Each finger of a small gripper is kept parallel by a driven crank and, beside it, two of these links, one above the finger and one below. We use 40,000 links a year.

Datum: the pivot on the gripper's frame.
- Both pivots are steel pins of 3.94 mm; the finger's pin is 31 mm from the frame's. Each pin leaves 3.3 mm of length for the link.
- With the jaws shut, the opposite finger's links come close: their pins stand 8.8 mm from ours at the finger end.
- Also when shut, the driven crank's flank passes 4.5 mm from the frame pivot's centre.

At servo stall each link carries up to 42 N along its length, or 84 N if only its own finger is jammed. If the arm jams, the finger also bears up or down with 3.2 N. Play matters, because it reaches the jaw tips enlarged. The pivots run dry, indoors.

Play is the main concern here, so both eyes are pierced and then reamed to 4 mm, leaving 0.06 mm on the pin.

The link is a flat blank stamped from 3 mm 5052-H32, which leaves 0.3 mm of end play. It is the same both ways up and end for end, so nobody can fit it wrongly.

The eyes are 8 mm across, which leaves 2 mm of metal round each hole. That size fits the neighbours: 0.8 mm remains to the opposite link's eye and 0.5 mm to the crank.

Between the eyes the bar is 3.2 mm wide, just over the sheet's thickness, about as narrow as blanks cleanly. The pull is slight: 84 / (3.2 × 3) = 8.8 MPa. Even if one link took the whole 3.2 N sideways as a cantilever, 3.2 × 31 / 4.8 mm³ gives 21 MPa. Radii of 1.5 mm join bar and eyes.

The part in CadQuery (millimetres):

```python
"""Guide link."""

import math
import cadquery as cq

CLAW_SHEET = 3
CLAW_FILLET = 1.5  # inside corners of the blanks
CRANK = 31
GUIDE_EYE = 8
GUIDE_BAR = 3.2
PIVOT_HOLE = 4

link = (
    cq.Workplane("XY")
    .moveTo(CRANK / 2, 0)
    .rect(CRANK, GUIDE_BAR)
    .extrude(CLAW_SHEET)
    .pushPoints([(0, 0), (CRANK, 0)])
    .circle(GUIDE_EYE / 2)
    .extrude(CLAW_SHEET)
    .edges("|Z")
    .filter(lambda e: math.isclose(abs(e.Center().y), GUIDE_BAR / 2, abs_tol=1e-4))
    .fillet(CLAW_FILLET)
    .faces(">Z")
    .workplane(origin=(0, 0, 0))
    .pushPoints([(0, 0), (CRANK, 0)])
    .hole(PIVOT_HOLE)
)

result = link
```
